A servo motor hangs from its machine by this end piece, which also carries the front bearing. z = 0 is the mounting face, and +z points into the motor.

- Machine: 190 square flange, 180 j6 pilot 4 high, four 14 mm holes on a 215 circle at 45°.
- Housing: joint at z 12, bore 172 H6, tapped M6 at (±83, ±53), 4 mm dowel at (53, −83). The joint must keep out washing water.
- Bearing liner, steel: 106.09 outside, z 9 to 35. A wave spring of 99 outside bears on its floor at z 9.
- Shaft seal: 62 × 7, z 1 to 8. The shaft's shoulder is at z 0, and a customer's hub may stand against it.
- Coil ends occupy radius 59 to 80 from z 28 inward; the rotor starts at z 38.
- Loads: 5,060 N radial at the bearing, 90 N m torque reaction, a 22 kg motor overhung.
- 3,000 a year.

Flange, bearing seat and spigot have to stay true to one another, so they are one piece: a gravity die casting in A356, turned from both sides.

The plate is 12 mm thick. Inside the pilot its face is sunk to z 1, behind the shaft's shoulder, so a hub up to 160 mm across clears it. A cast pocket between hub and spigot saves metal and leaves 9 mm of floor. Eight ribs, 7 mm wide at their tops, tie the hub to the spigot against the 5,060 N bearing load. They end at z 19, well short of the coils.

The liner seat is 106, which grips the steel by 0.09 mm. A 1 mm lip with a 56 mm opening stops the seal. The spigot carries a groove 1.6 deep and 2.8 wide for a 2 mm O-ring. Counterbores 6.5 mm deep keep the M6 heads below the mounting face.

The part in build123d (millimetres):

```python
"""Front shield."""

import math
from build123d import *

FRAME = 190
HALF = FRAME / 2
FLANGE_T = 12
FLANGE_CORNER = 22
BOLT_CIRCLE, BOLT_HOLE = 215, 14
PILOT_D, PILOT_H = 180, 4  # j6
RELIEF_D, RELIEF_Z = 166, 1
LEAD = 0.5  # chamfer of seats and spigots
EDGE_BREAK = 0.3  # chamfer of the shields' cut edges that a hand meets
SHIELD_DRAFT = 1.5
POCKET_DRAFT = 2.5
FRONT_SEAT = 172
SPIGOT_PLAY = 0.02
GLAND_DEPTH = 1.6
GLAND_W = 2.8
FRONT_SCREW = (83, 53)
FRONT_SCREWS = [(i * FRONT_SCREW[0], j * FRONT_SCREW[1]) for i in (-1, 1) for j in (-1, 1)]
FRONT_SINK_D, FRONT_SINK = 11, 6.5
DOWEL_D = 4
FRONT_DOWEL = (53, -83)
CLEARANCE = {2.5: 2.9, 3: 3.4, 4: 4.5, 5: 5.5, 6: 6.6}
FRONT_BEARING, FRONT_BEARING_Z = (45, 100, 25, 17.5, 8), 11  # 6309: bore, outside, width, ball, balls
LINER_WALL = 3
WAVE_H = 2
SEAL_OD = 62
SEAL_W = 7
SEAL_STOP = 56
FRONT_SPIGOT_END, FRONT_GLAND_Z = 21, 15
FRONT_HUB_R, FRONT_HUB_END = 58.5, 35
FRONT_POCKET_R, FRONT_FLOOR = 79, 10
RIBS, RIB_W, FRONT_RIB_TOP, CAST_FILLET = 8, 7, 19, 3
CORE_Z = 41
K5 = 0.01


def tan(degrees):
    return math.tan(math.radians(degrees))


def polar(r, degrees):
    return r * math.cos(math.radians(degrees)), r * math.sin(math.radians(degrees))


def nearest(sketch, point):
    return sketch.vertices().sort_by_distance((*point, 0))[0]


def figure(points, plane=Plane.XY):
    """A closed figure through (u, v) or (u, v, corner radius)."""
    with BuildSketch(plane) as flat:
        with BuildLine():
            Polyline(*[p[:2] for p in points], close=True)
        make_face()
        for p in points:
            if len(p) > 2:
                fillet(nearest(flat, p[:2]), p[2])
    return flat.sketch


def section(*points):
    """Half a section (radius, z), to be revolved about z."""
    return figure(points, Plane.XZ)


def tube(inside, outside, start, end):
    return section((inside / 2, start), (outside / 2, start), (outside / 2, end), (inside / 2, end))


def facing_front(z):
    return Plane((0, 0, z), x_dir=(1, 0, 0), z_dir=(0, 0, -1))


def on_front(z, points):
    """Places on a face that looks toward the shaft end."""
    return [Location((x, y, z), (180, 0, 0)) for x, y in points]


BOLTS = [polar(BOLT_CIRCLE / 2, 45 + 90 * k) for k in range(4)]


def flange_plate(start, end):
    """The square plate, full size at its back."""
    grow = (end - FLANGE_T) * tan(SHIELD_DRAFT)
    with BuildPart() as plate:
        with BuildSketch(facing_front(end)):
            RectangleRounded(FRAME + 2 * grow, FRAME + 2 * grow, FLANGE_CORNER + grow)
        extrude(amount=end - start, taper=SHIELD_DRAFT)
    return plate.part


def front_pocket():
    """The cast hollow between bearing hub and spigot, with its ribs left standing."""
    top = CORE_Z
    lean = (top - FRONT_FLOOR) * tan(POCKET_DRAFT)
    foot = RIB_W / 2 + (FRONT_RIB_TOP - FRONT_FLOOR) * tan(POCKET_DRAFT)
    flank = [(foot + CAST_FILLET, FRONT_FLOOR - 1), (foot + CAST_FILLET, FRONT_FLOOR), (foot, FRONT_FLOOR, 2), (RIB_W / 2, FRONT_RIB_TOP, 2)]
    rib = figure([*flank, *[(-y, *rest) for y, *rest in flank[::-1]]], Plane.YZ)
    with BuildPart() as pocket:
        revolve(section((FRONT_HUB_R, FRONT_FLOOR, CAST_FILLET), (FRONT_POCKET_R, FRONT_FLOOR, CAST_FILLET), (FRONT_POCKET_R + lean, top), (FRONT_HUB_R - lean, top)), Axis.Z)
        for k in range(RIBS):
            extrude(rib.rotate(Axis.Z, 360 / RIBS * k), amount=HALF, dir=(*polar(1, 360 / RIBS * k), 0), mode=Mode.SUBTRACT)
    return pocket.part


def front_bore():
    """(radius, z) from the hub's end: liner seat, spring seat, the seal's stop and its seat."""
    seat, floor, stop = FRONT_BEARING[1] / 2 + LINER_WALL, FRONT_BEARING_Z - WAVE_H, RELIEF_Z + SEAL_W
    return [(seat + 2 * LEAD, FRONT_HUB_END), (seat, FRONT_HUB_END - 2 * LEAD), (seat, floor), (SEAL_STOP / 2, floor), (SEAL_STOP / 2, stop),
            (SEAL_OD / 2, stop), (SEAL_OD / 2, RELIEF_Z + 2 * LEAD), (SEAL_OD / 2 + LEAD, RELIEF_Z)]


def front_relief():
    """(radius, z) from the pilot's face down to the sunk face."""
    rim = RELIEF_D / 2
    return [(rim + 2 * LEAD, -PILOT_H), (rim, 2 * LEAD - PILOT_H), (rim, RELIEF_Z)]


spigot, pilot = (FRONT_SEAT - SPIGOT_PLAY) / 2, PILOT_D / 2
with BuildPart() as shield:
    add(flange_plate(0, FLANGE_T))
    chamfer(shield.faces().filter_by(Plane.XY).edges(), EDGE_BREAK)
    revolve(section((0, 0), (0, -PILOT_H), (pilot - LEAD, -PILOT_H), (pilot, LEAD - PILOT_H), (pilot, 0)), Axis.Z)
    revolve(section((0, -PILOT_H), *front_relief(), (0, RELIEF_Z)), Axis.Z, mode=Mode.SUBTRACT)
    revolve(section((0, FLANGE_T), (spigot, FLANGE_T), (spigot, FRONT_SPIGOT_END - 2 * LEAD), (spigot - 2 * LEAD, FRONT_SPIGOT_END),
                    (FRONT_HUB_R + CAST_FILLET, FRONT_SPIGOT_END), (FRONT_HUB_R + CAST_FILLET, FRONT_HUB_END), (0, FRONT_HUB_END)), Axis.Z)
    add(front_pocket(), mode=Mode.SUBTRACT)
    revolve(tube(FRONT_SEAT - 2 * GLAND_DEPTH, FRONT_SEAT, FRONT_GLAND_Z, FRONT_GLAND_Z + GLAND_W), Axis.Z, mode=Mode.SUBTRACT)
    revolve(section((0, FRONT_HUB_END), *front_bore(), (0, RELIEF_Z)), Axis.Z, mode=Mode.SUBTRACT)
    with Locations(on_front(0, BOLTS)):
        Hole(BOLT_HOLE / 2, FLANGE_T)
    chamfer(shield.edges(Select.LAST).filter_by(GeomType.CIRCLE), EDGE_BREAK)
    with Locations(on_front(0, FRONT_SCREWS)):
        CounterBoreHole(CLEARANCE[6] / 2, FRONT_SINK_D / 2, FRONT_SINK, FLANGE_T)
    chamfer(shield.edges(Select.LAST).filter_by(GeomType.CIRCLE).group_by(Axis.Z)[0], EDGE_BREAK)
    with Locations(on_front(0, [FRONT_DOWEL])):
        Hole(DOWEL_D / 2 - K5, FLANGE_T)
    chamfer(shield.edges(Select.LAST).filter_by(GeomType.CIRCLE).group_by(Axis.Z)[0], EDGE_BREAK)

result = shield.part
```
